The yoke carries a tilting camera ball and a helmet, and turns on a figure's neck. Datum: pan axis and table, in mm; tilt axis along x at z 124.

- Neck: greased ABS bore of 32.24, z 77 to 83; thrust ring at z 83.5, radius 16.5 to 18.9; a retaining ring with three screws on radius 11.7, at 150°, 250° and 350° from +x; round the turntable a wall of radius 28.2, up to z 90.4.
- Pan: 355°, ended by a fixed tooth behind, tip at radius 26.2; 1.5 N m.
- Pan shaft from below: 5 across, 3.0 over flats, z 67.6 to 73.6, without play.
- Ball: 75 across, 65.1 over its shoulders, lowered in. Left, a shaft like the pan's, flats upright, to x 36; right, a hollow 14 trunnion to x -36.2.
- Two caps close the bearings, with 2.2 screws at (±35.3, ±10.6).
- Helmet: inner radius 45.5; screws along y at (±38, z 107); 50 N down.
- A 3 cable climbs from the neck into the trunnion.
- 100,000 a year.

It is a bearing part on both axes, so it is acetal, and one moulding keeps both axes true to each other.

The hub has 0.12 mm of radial play in the bore. Both shafts sit in 2.92 mm seats that grip the 3.0 mm flats, so the seats add no play.

Two arms, 21 mm wide and 2.5 mm thick at the foot, rise from a rimmed turntable. Half of the 50 N at a helmet screw, 18 mm out from the arm's foot, gives about 20 MPa. Both tilt seats are open above, so the finished ball drops in.

The pan tooth reaches radius 27.9. At 1.5 N m it sees 55 N and about 29 MPa where it is 2.3 mm wide, half of acetal's strength.

The cable's plug passes a window in the turntable. Two cheeks then grip the sleeve, a trough leads it round the ball, and a fork behind the right arm aims it outward, so that it bows wide before it enters the trunnion.

CAD program (CadQuery, mm):

```python
"""Yoke."""

import math
import cadquery as cq

WALL = 2.0
DRAFT = 1.0
RIB_DRAFT = 0.7
PILOT, CLEAR, PILOT_DEPTH = 1.75, 2.5, 5.8
BOSS_D = 4.6
GRIP = 0.04  # the interference on each face that is pressed or clamped
REAR = 1
SIDES = (-1, 1)
TILT_Z = 124
PAN_RANGE = 355
SHAFT_D, SHAFT_L, SHAFT_FLATS, FLATS_L = 5, 10, 3, 6
SEAT_D, SEAT_FLATS = SHAFT_D + 0.12, SHAFT_FLATS - 2 * GRIP  # a shaft's seat grips its flats and clears its round ends
THRUST_Z = 83.5
HUB_R = 16
HUB_LOW = 76.7
JOURNAL_PLAY = 0.12
TABLE_R = 20.4
TABLE_TOP = 85.3
TABLE_RIM = [(TABLE_R - 0.1, 88.7), (TABLE_R - 1.5, 88.7), (HUB_R + 0.2, TABLE_TOP)]  # it ties the arms' feet together
STOP_R, STOP_TOP, STOP_TIP = (26.2, 27.9), 88.3, 1.5  # where the stop teeth overlap, their top, and a tip's width in degrees
RING_SCREW_R = 11.7
RING_ANGLES = (150, 250, 350)
PAN_FACE_Z = 63.6
RING_SCREWS = [(RING_SCREW_R * math.cos(math.radians(a)), RING_SCREW_R * math.sin(math.radians(a))) for a in RING_ANGLES]
HARNESS_D, HARNESS_SLOT = 3, 2.6  # the slots in the hub and behind the right arm grip the cable's sleeve
GUIDE_BEARING, GUIDE_OFFSET, GUIDE_R, GUIDE_START, GUIDE_END = 62, 8, 39.2, 9.2, 68  # the trough beside the ball: its plane, its radius in it, where it starts, its last angle
GUIDE_W, GUIDE_DEPTH = 5.2, (0.9, 2.4)  # from the harness's middle to the trough's lips and to its back
PLUG_WINDOW, CHEEKS = (6, 9), (7.5, 4)  # the plug passes through the turntable end first; length and depth of the cheeks below its slot
KEEPER_AT, KEEPER, KEEPER_TURN = (-35.7, 17.5, 120), (5.2, 1.9), 35  # behind the arm; it aims the harness outward, into a wide bow before the trunnion
ARM_X, ARM_T, ARM_W, YOKE_KNEE_Z, YOKE_FOOT_X = 32.5, 2.8, 21, 102.5, 17.5
TRUNNION_D = 14
ARM_TOPS = {-1: TILT_Z + TRUNNION_D / 2 + 0.25, 1: TILT_Z + SEAT_D / 2}
CAP_SCREW_X = 35.3
CAP_SCREW_Y = 10.6
LUG_AT, LUG_R, LUG_T, LUG_HOLE, LEAD_IN = (38, 107), 2.4, 2, 2.3, 0.6
X, Y, Z = cq.Vector(1, 0, 0), cq.Vector(0, 1, 0), cq.Vector(0, 0, 1)


def slope(degrees):
    return math.tan(math.radians(degrees))


def rod(d, start, way, length, draft=0.0):
    """A round pin from start along way. It narrows by the draft, or widens if that is negative."""
    start = cq.Vector(start)
    if draft:
        pin = cq.Solid.makeCone(d / 2, d / 2 - length * slope(draft), length, start, way)
    else:
        pin = cq.Solid.makeCylinder(d / 2, length, start, way)
    return cq.Workplane(obj=pin)


def slab(x=(-90, 90), y=(-90, 90), z=(-90, 200)):
    (x0, x1), (y0, y1), (z0, z1) = sorted(x), sorted(y), sorted(z)
    return cq.Workplane("XY", origin=(x0, y0, z0)).box(x1 - x0, y1 - y0, z1 - z0, centered=False)


def pad(size, corner, plane, length, draft=DRAFT):
    """A rectangle with round corners (square ones if 0), drawn off the plane with draft."""

    def section(height):
        less = height * slope(draft)
        outline = cq.Sketch().rect(size[0] - 2 * less, size[1] - 2 * less)
        if corner:
            outline = outline.vertices().fillet(max(corner - less, 0.3))
        return outline.moved(cq.Location(cq.Vector(0, 0, height)))

    return cq.Workplane(plane).placeSketch(section(0), section(length)).loft(ruled=True)


def across(x, y, z, side):
    """The plane at that place that looks to the front or to the rear."""
    return cq.Plane((x, y, z), X, Y * side)


def mirrored(half):
    """The closed outline's points, from those of its half at positive x."""
    return [*half, *((-x, z) for x, z in reversed(half))]


def pilot(at, way, depth=PILOT_DEPTH, d=PILOT):
    """A cored hole for a tapping screw, with its lead-in."""
    core = rod(d + depth * slope(RIB_DRAFT), at, way, depth, RIB_DRAFT)
    return core.union(rod(d + 0.8, cq.Vector(at) - way * 0.1, way, 0.6, 45 - 5))


def harness_notch(at):
    """Open below: it grips the harness, which runs along y through that point."""
    return pad((HARNESS_SLOT, 10), 1.2, across(at[0], at[1] - 2, at[2] + HARNESS_D / 2 - 5, REAR), 4, 0)


def stop_tooth(tip, root, foot, end, low, bearing):
    """A pan stop, from its tip past its root to its foot, and straight on to its end.
    Where two meet, the root of one and the tip of the other fill the angle that the pan leaves unused."""
    at = lambda r, degrees: cq.Vector(r * math.cos(math.radians(degrees / 2)), r * math.sin(math.radians(degrees / 2)), 0)
    a, b = at(tip, STOP_TIP), at(root, 360 - PAN_RANGE - STOP_TIP)
    c = a + (b - a) * ((foot - a.x) / (b.x - a.x))
    half = [(a.x, a.y), (c.x, c.y), (end, c.y)]
    outline = [*half, *((x, -y) for x, y in reversed(half))]
    return (
        cq.Workplane("XY", origin=(0, 0, TABLE_TOP))
        .polyline(outline).close().extrude(STOP_TOP - TABLE_TOP, taper=RIB_DRAFT)
        .polyline(outline).close().extrude(low - TABLE_TOP)
        .rotate((0, 0, 0), (0, 0, 1), bearing)
    )


def double_d(plane, length, d, flats):
    """The motor shaft's section, or its seat's. The flats face the plane's y."""
    flat = cq.Workplane(plane).rect(d + 2, flats).extrude(length)
    return cq.Workplane(plane).circle(d / 2).extrude(length).intersect(flat)


def yoke_inside():
    """The room for the ball between the arms, which lean out by the draft."""
    half = [(YOKE_FOOT_X, TABLE_TOP), (ARM_X, YOKE_KNEE_Z), (ARM_X + 60 * slope(RIB_DRAFT), YOKE_KNEE_Z + 60)]
    return cq.Workplane("XZ").polyline(mirrored(half)).close().extrude(80, both=True)


def yoke_seats():
    """Open from above: the journal for the trunnion, the slot for the motor shaft, the lead-in for the ball, and the holes for the caps' screws."""
    r = TRUNNION_D / 2 + JOURNAL_PLAY
    journal = rod(2 * r, (-30, 0, TILT_Z + JOURNAL_PLAY - 0.05), -X, 12).union(
        pad((12, 2 * r), 0, cq.Plane((-36, 0, TILT_Z + JOURNAL_PLAY - 0.05)), 12, -DRAFT)
    )
    slot = (
        double_d(cq.Plane((30, 0, TILT_Z), Z, X), 12, SEAT_D, SEAT_FLATS)
        .union(slab((30, 42), (-SEAT_FLATS / 2, SEAT_FLATS / 2), (TILT_Z, 140)))
        .union(pad((11, SEAT_FLATS - 0.2), 0, cq.Plane((36, 0, ARM_TOPS[1] - 0.5)), 0.8, -40))
    )
    lead_ins = [pad((4, 30), 0, cq.Plane((s * (ARM_X - 2), 0, ARM_TOPS[s] - 2 * LEAD_IN)), 3 * LEAD_IN, -35) for s in SIDES]
    return [journal, slot, *lead_ins, *(pilot((s * CAP_SCREW_X, t * CAP_SCREW_Y, ARM_TOPS[s]), -Z) for s in SIDES for t in SIDES)]


def lug_holes():
    return [rod(LUG_HOLE, (s * LUG_AT[0], -LUG_T, LUG_AT[1]), Y, 60) for s in SIDES]


SOCKET_D, SOCKET_LOW = SHAFT_D + 3.6, PAN_FACE_Z + SHAFT_L - FLATS_L + 0.4


def at_guide(part):
    """Turned to the trough's bearing: its x is the axis that the trough curves about, and the trough rises toward its y."""
    return part.rotate((0, 0, 0), (0, 0, 1), GUIDE_BEARING)


def along_guide(groove):
    """The trough's body, or its groove, swept round the ball from the turntable upward."""
    lips, back = GUIDE_DEPTH
    section = cq.Workplane("XZ", origin=(GUIDE_OFFSET, 0, TILT_Z - GUIDE_R))
    if groove:
        r = HARNESS_D / 2
        section = section.moveTo(-r, 0).threePointArc((0, -r), (r, 0)).lineTo(r + 0.15, 2).lineTo(-r - 0.15, 2).close()
    else:
        section = section.polyline([(-GUIDE_W / 2, -back), (GUIDE_W / 2, -back), (GUIDE_W / 2 - 0.15, lips), (0.15 - GUIDE_W / 2, lips)]).close()
    part = section.revolve(GUIDE_END + groove, (0, GUIDE_R), (1, GUIDE_R))
    return at_guide(part.intersect(slab(y=(GUIDE_START - groove, 90), z=(THRUST_Z + 0.3, 200))))


def under_guide():
    """All that lies between the trough's back and the level of the turntable."""
    reach = (GUIDE_R + GUIDE_DEPTH[1]) * math.sin(math.radians(GUIDE_END))
    room = slab((GUIDE_OFFSET - GUIDE_W / 2, GUIDE_OFFSET + GUIDE_W / 2), (GUIDE_START, reach), (TABLE_TOP, TILT_Z))
    return at_guide(room.cut(rod(2 * (GUIDE_R + GUIDE_DEPTH[1]), (0, 0, TILT_Z), X, 20)))


def table_pockets():
    """Open from above: the harness's groove, and the core of the shaft's socket."""
    return [along_guide(True), rod(SHAFT_D - 0.5, (0, 0, TABLE_TOP + 0.1), -Z, TABLE_TOP - SOCKET_LOW - FLATS_L - 1.2, RIB_DRAFT)]


def harness_way():
    """Through the turntable: a window for the plug, and from it the slot that grips the sleeve."""
    down = lambda x, y: cq.Plane((x, y, TABLE_TOP + 0.1), X, -Z)
    slot = pad((HARNESS_SLOT - 0.1, 2 * GUIDE_START), 0, down(GUIDE_OFFSET, 0), 8, -RIB_DRAFT).intersect(slab(y=(-2, 90)))
    return at_guide(slot.union(pad(PLUG_WINDOW, 2, down(GUIDE_OFFSET - 0.3, -PLUG_WINDOW[1] / 2), 3, -DRAFT)))


def keeper():
    """A fork that grips the rising harness, on a web from the rear boss of the trunnion's arm."""
    x, y, z = KEEPER_AT
    down = lambda *at: cq.Plane((*at, ARM_TOPS[-1]), X, -Z)
    fork = pad(KEEPER, 0, down(0, 0), ARM_TOPS[-1] - z + 2, RIB_DRAFT).cut(harness_notch((0, 0, z + 0.5)))
    web = pad((WALL, y - CAP_SCREW_Y), 0, down(-CAP_SCREW_X, (y + CAP_SCREW_Y) / 2), ARM_TOPS[-1] - z - 4, RIB_DRAFT)
    return fork.rotate((0, 0, 0), (0, 0, 1), -KEEPER_TURN).translate((x, y, 0)).union(web)


outer = ARM_X + ARM_T
half = [(YOKE_FOOT_X + 2, THRUST_Z + 0.2), (outer, YOKE_KNEE_Z - 0.6), (outer + 40 * slope(RIB_DRAFT), YOKE_KNEE_Z + 40)]
part = (
    cq.Workplane("XZ").polyline(mirrored(half)).close().extrude(ARM_W, both=True)
    .intersect(pad((100, ARM_W), 0, cq.Plane((0, 0, THRUST_Z)), 60, -RIB_DRAFT))
)
for s in SIDES:
    part = part.cut(slab((0, s * 60), z=(ARM_TOPS[s], 200)))
    for t in SIDES:
        part = part.union(rod(BOSS_D + 0.2, (s * CAP_SCREW_X, t * CAP_SCREW_Y, ARM_TOPS[s]), -Z, 7.5, DRAFT))
lugs = cq.Workplane("XZ", origin=(0, 0, LUG_AT[1])).slot2D(2 * LUG_AT[0] + 2 * LUG_R, 2 * LUG_R).extrude(LUG_T / 2, both=True)
part = part.union(lugs).cut(yoke_inside())

# turntable and hub, with the socket that is pressed on the pan shaft
table = (
    cq.Workplane("YZ")
    .polyline([(0, HUB_LOW), (HUB_R - 0.4, HUB_LOW), (HUB_R - 0.03, HUB_LOW + 0.4), (HUB_R + 0.03, THRUST_Z), (TABLE_R, THRUST_Z), *TABLE_RIM, (0, TABLE_TOP)])
    .close()
    .revolve(360, (0, 0), (0, 1))
)
part = (
    part.union(table)
    .cut(rod(2 * HUB_R - 3.8, (0, 0, HUB_LOW - 1), Z, THRUST_Z - HUB_LOW + 1, DRAFT))
    .union(stop_tooth(*STOP_R[::-1], TABLE_R + 0.6, HUB_R - 1, THRUST_Z, 270))
    .union(rod(SOCKET_D, (0, 0, SOCKET_LOW), Z, TABLE_TOP - SOCKET_LOW, -RIB_DRAFT))
    .cut(double_d(cq.Plane((0, 0, SOCKET_LOW)), FLATS_L, SEAT_D, SEAT_FLATS))
    .cut(rod(SHAFT_D + 0.9, (0, 0, SOCKET_LOW), Z, 1.5, 45))
)

# the harness is gripped between two cheeks, lies in a trough that the ball closes, and passes a keeper beside the trunnion
cheeks = pad((GUIDE_W - 0.1, CHEEKS[0]), 0, cq.Plane((GUIDE_OFFSET, CHEEKS[0] / 2 + 0.2, THRUST_Z), X, -Z), CHEEKS[1], RIB_DRAFT)
part = (
    part.union(at_guide(cheeks))
    .union(along_guide(False))
    .union(under_guide().intersect(rod(2 * TABLE_R - 1, (0, 0, THRUST_Z), Z, 10)))
    .union(keeper())
)
ring_holes = [rod(CLEAR, (x, y, THRUST_Z), Z, WALL) for x, y in RING_SCREWS]
for tool in [*ring_holes, harness_way(), *table_pockets(), *yoke_seats(), *lug_holes()]:
    part = part.cut(tool)

result = part
```
